Needed: the moving half of an end stop for the upright first axis of a robot arm. It hangs under the turning link and meets a fixed lug at ±171°. After a crash it is thrown away; the lug must survive.

Heights are from the floor of its pocket, radii from the axis.

- Pocket: 6 mm deep, 78.3 mm wide across the radius, from radius 145 to 197. Two M12 threads at radius 165, 27 mm to each side of the middle.
- Lug: from radius 144 to 200, its top 55 mm below the pocket floor. The surface it stands on is 72 mm below.
- The lug's flanks suit stop faces 11 mm to each side of the middle.
- A stalled drive presses with 7.4 kN and must leave no bend.
- A crash brings 950 J. The lug bears 60 kN.
- The tip shows the axis's zero.
- 3,000 a year.

The piece has two duties: stay straight at 7.4 kN, and bend far without breaking at 950 J. That calls for a ductile steel, so S355, laser cut as a tee from 25 mm plate.

The stop faces fix the stem at 22 mm. At its tip, 53 mm below the root, the stalled drive causes 7.4 kN x 53 / 2,017 mm³ = 195 MPa, well under yield. In a crash the stem turns plastic at about 25 x 22² / 4 x 450 MPa = 1,360 N m, and a bend of 40° takes 950 J. At first contact that presses about 33 kN on the lug; the force rises as the stem tilts.

The stem reaches 69 mm down, 3 mm short of the surface below. Its root has 5 mm fillets, so that it bends there without tearing. The foot, 78 x 16 mm, fits the pocket, whose walls take the side force off the screws. The play there is only 0.3 mm in all, and a laser holds about ±0.5 mm in plate this thick, so the foot's two ends are cut 1 mm too long each and milled to 78 ±0.1 mm. Two 13.5 mm holes are drilled through it edgeways. A small vee in the tip marks zero.

CAD program (build123d, mm):

```python
"""Stop dog, drawn lying flat: y = 0 is the pocket's floor, the stem hangs toward -y, and z runs outward along the radius, from 152.5 mm."""

import math
from collections import namedtuple
from build123d import *

Flat = namedtuple("Flat", "place length width stock")  # a machined face, and the metal that stood on it
Seat = namedtuple("Seat", "place steps lead", defaults=(0.5,))  # a bore in steps of (diameter, depth), with a lead-in
Spigot = namedtuple("Spigot", "place d outer height lead", defaults=(0.5,))  # a pilot that is left standing below its place
Pocket = namedtuple("Pocket", "place length width radius depth")
Holes = namedtuple("Holes", "places d depth kind head pitch", defaults=("through", None, None))  # head: (diameter, height) cleared above
WAYS = {"+x": Rot(0, 90, 90), "-x": Rot(0, -90, -90), "+y": Rot(-90, 0, 0), "-y": Rot(90, 0, 0), "+z": Rot(0, 0, 0), "-z": Rot(180, 0, 0)}


def at(way, x=0, y=0, z=0):
    """A place that looks along an axis. Its own x is the part's x, or lies along y on the faces that look along x."""
    return Pos(x, y, z) * WAYS[way]


def spots(way, *points):
    return [at(way, *p) for p in points]


CORNER = 5  # radius of the fillets at the stem's root
CLEAR = {3: 3.4, 4: 4.5, 5: 5.5, 6: 6.6, 8: 9, 10: 11, 12: 13.5, 16: 18}
COARSE, FINE = {3: 0.5, 4: 0.7, 5: 0.8, 6: 1, 8: 1.25, 10: 1.5, 12: 1.75}, {10: 1, 12: 1, 16: 1.5, 32: 1.5}  # pitches of screws, and of plugs and fittings
PITCH = COARSE | FINE  # as the shop taps them, unless a hole names its pitch
DOG_THICK = 25
DOG_STEM = 22
DOG_FOOT = (78, 16)
DOG_DROP = 69
DOG_SCREWS = (-27, 27)
DOG_CUTS = {"screw holes": Holes(spots("-y", *[(x, -DOG_FOOT[1], DOG_THICK / 2) for x in DOG_SCREWS]), CLEAR[12], DOG_FOOT[1])}


def oblong(x0, x1, y0, y1):
    return [(x0, y0), (x1, y0), (x1, y1), (x0, y1)]


def prism(place, corners, height, radius=0, taper=0, crown=0):
    """An outline with rounded corners, raised from a place with draft; crown rounds its top edge."""
    with BuildPart() as part:
        with BuildSketch() as outline:
            Polygon(*corners, align=None)
            if radius:
                fillet(outline.vertices(), radius)
        extrude(amount=height, dir=(0, 0, 1))
        if taper:
            draft([face for face in part.faces() if abs(face.normal_at().Z) < 0.5], Plane.XY, taper)
        if crown:
            fillet(part.edges().group_by(Axis.Z)[-1], crown)
    return place * part.part


def spun(*points):
    """A solid of revolution about z, from (radius, z) points."""
    with BuildPart() as part:
        with BuildSketch(Plane.XZ):
            Polygon(*[p for p, q in zip(points, points[1:] + points[:1]) if math.dist(p, q) > 1e-6], align=None)
        revolve(axis=Axis.Z)
    return part.part


def tap_pitch(holes):
    return holes.pitch or PITCH[holes.d]


def pilot_depth(holes):
    """How deep the drill goes at its full diameter before a blind thread is tapped or a blind hole reamed."""
    return holes.depth + (2 * tap_pitch(holes) if holes.kind == "tap" else 1)


def pilot_size(holes):
    return round((holes.d - tap_pitch(holes)) * 10 + 0.01) / 10 if "tap" in holes.kind else round(holes.d - 0.2, 1)


def cutter(cut):
    """What a machined feature takes away, about its own place."""
    if isinstance(cut, Flat):
        return prism(Pos(), oblong(-cut.length / 2, cut.length / 2, -cut.width / 2, cut.width / 2), cut.stock + 1, 10)
    if isinstance(cut, Pocket):
        with BuildPart() as pocket:
            with BuildSketch():
                SlotOverall(cut.width, cut.length, rotation=90) if cut.length == 2 * cut.radius else RectangleRounded(cut.length, cut.width, cut.radius)
            extrude(amount=-cut.depth)
        return pocket.part
    if isinstance(cut, Spigot):
        return spun((cut.d / 2 - cut.lead - 0.5, 0.5), (cut.d / 2, -cut.lead), (cut.d / 2, -cut.height), (cut.outer / 2, -cut.height), (cut.outer / 2, 0.5))
    if isinstance(cut, Seat):
        points, top = [(0, 0.5), (cut.steps[0][0] / 2 + cut.lead, 0.5), (cut.steps[0][0] / 2 + cut.lead, 0)], -cut.lead
        for d, depth in cut.steps:
            points, top = points + [(d / 2, top), (d / 2, -depth)], -depth
        return spun(*points, (0, top))
    d, height = cut.head or (cut.d, 0)
    points = [(0, height + 0.5), (d / 2, height + 0.5), (d / 2, 0), (cut.d / 2, 0)]
    if cut.kind in ("tap", "ream"):
        r, deep = pilot_size(cut) / 2, pilot_depth(cut)
        return spun(*points, (cut.d / 2, -cut.depth), (r, -cut.depth), (r, -deep), (0, -deep - r * math.tan(math.radians(20))))
    depth = cut.depth + 0.5 * (cut.kind != "flat")
    return spun(*points, (cut.d / 2, -depth), (0, -depth))


def machine(cuts):
    """Cuts a table of features, in its order, from the part that is being built."""
    for cut in cuts.values():
        tool = cutter(cut)
        with Locations(*(cut.places if isinstance(cut, Holes) else [cut.place])):
            add(tool, mode=Mode.SUBTRACT)


def dog_outline():
    """A tee; the notch in its tip is J1's zero mark."""
    (width, foot), stem = DOG_FOOT, DOG_STEM / 2
    half = [(1.5, -DOG_DROP), (stem, -DOG_DROP), (stem, -foot), (width / 2, -foot), (width / 2, 0)]
    with BuildSketch() as outline:
        Polygon((0, 1.5 - DOG_DROP), *half, *[(-x, y) for x, y in half[::-1]], align=None)
        fillet(outline.vertices().sort_by_distance((0, -foot))[:2], CORNER)
    return outline.sketch


with BuildPart() as dog:
    extrude(dog_outline(), DOG_THICK)
    machine(DOG_CUTS)

result = dog.part
```
